Standing member of a telescopic arm; the moving stages hang from it. Datum: arm's centre plane y 0, machine centre x 0, rail top z 0; mm.
- Wall behind it at y 20.5: M4 at (±225, 190), (±275, 190), (±275, 150); 5 mm dowels at (±200, 194).
- Slide rail's foot at y 14.5: nine M4, 75 pitch, z 160.
- Against roll, it must also guide the moving rack, in a groove open at the top: y 7.9 to 11.1, z 98.5 to 104.
- Belt tensioners, flat on its front face and 22 mm high: M5 at (-278, 118), (278, 136); 5 mm pins at x -292, 292, same heights.
- 14 mm cable bushes, fixed in the wall, pass at (-262, 118), (262, 136).
- M5 x 0.5 sensors at (±313, 185).
- Opening around it: x ±333, z 91.5 to 207.
- Sideways moment 35 N m when a tote jams. 600 yearly.

Wall and rail leave 6 mm for the plate. The groove asks for something that reaches out from its face and then hangs down, along the whole length. Milled from solid, most of the metal would become chips; extruded, that keel comes with the section. I use 6061, sawn to 660 mm, with 3 mm to spare at each end of the opening.

A 1.8 mm web leaves the plate 1 mm above the rack, and a 3 mm leg hangs from it to z 99.5. It stands 4.5 mm deep in the groove with 0.1 mm of play on each side. An extrusion doesn't hold that, so the router finishes the leg's running faces.

The rail's screws are countersunk from behind, since the back lies flat on the wall. The cable holes are 15 mm, so the bushes stand free and only the dowels locate the plate.

The model, in CadQuery:

```python
"""Fixed plate."""

import cadquery as cq

SIDES = (1, -1)
CLEAR = {4: 4.5}
SINK = 2.24  # ISO 10642 head, in diameters
GAP = 14.5  # from the centre plane to the plate's front face
FIXED_X, FIXED_T, FIXED_Z = 330, 6, (97, 205)
FIXED_SCREWS = [(s * x, z) for s in SIDES for x, z in ((225, 190), (275, 190), (275, 150))]  # x and z of the screws through the wall
FIXED_DOWELS = [(s * 200, 194) for s in SIDES]
RAIL_Z = 160
RAIL_SCREW_X = [75 * k for k in range(-4, 5)]
KEEL_Y, KEEL_Z, KEEL_ROOT_Z, KEEL_BEVEL = (8, 11), 99.5, (105, 106.8), 0.5
BELT_LEVELS = ((1, 118), (-1, 136))  # each belt: the end opposite its tensioner (1 is +x), and its height
LEAD_X = 262
LEAD_BORE = 12
SLIDER_LOCK_X = 278
SLIDER_PIN_X = 292
HOME_AT = (313, 185)

LEAD_HOLES, LEAD_BUSH_D = [(-s * LEAD_X, z) for s, z in BELT_LEVELS], LEAD_BORE + 2
LEAD_BUSH_CLEAR = LEAD_BUSH_D + 1  # each bush holds in the wall, and stands free in the fixed plate
FIXED_BACK = GAP + FIXED_T
FIXED_BORES = [  # diameter, and x and z of each hole
    (5, [(-s * SLIDER_LOCK_X, z) for s, z in BELT_LEVELS]),
    (5, [(-s * SLIDER_PIN_X, z) for s, z in BELT_LEVELS]),
    (4, FIXED_SCREWS),
    (5, FIXED_DOWELS),
    (5, [(s * HOME_AT[0], HOME_AT[1]) for s in SIDES]),
    (LEAD_BUSH_CLEAR, LEAD_HOLES),
]


def keel():
    """In (y, z), from the plate's front face and back to it, upward."""
    (inner, outer), (under, top), bevel = KEEL_Y, KEEL_ROOT_Z, KEEL_BEVEL
    return [(GAP, under), (outer, under), (outer, KEEL_Z + bevel), (outer - bevel, KEEL_Z), (inner + bevel, KEEL_Z), (inner, KEEL_Z + bevel), (inner, top), (GAP, top)]


low, high = FIXED_Z
part = (
    cq.Workplane("YZ")
    .polyline([(GAP, high), (FIXED_BACK, high), (FIXED_BACK, low), (GAP, low), *keel()])
    .close()
    .extrude(FIXED_X, both=True)
    .edges("|X and (>Z or <Z)")
    .fillet(1)
)

# the holes go in from the back face, whose local coordinates are (z, x)
back = cq.Workplane("ZX", origin=(0, FIXED_BACK, 0))
part = (
    part.copyWorkplane(back)
    .pushPoints([(RAIL_Z, x) for x in RAIL_SCREW_X])
    .cskHole(CLEAR[4], round(SINK * 4, 2), 90)
)
for d, places in FIXED_BORES:
    part = part.copyWorkplane(back).pushPoints([(z, x) for x, z in places]).hole(d)

result = part
```
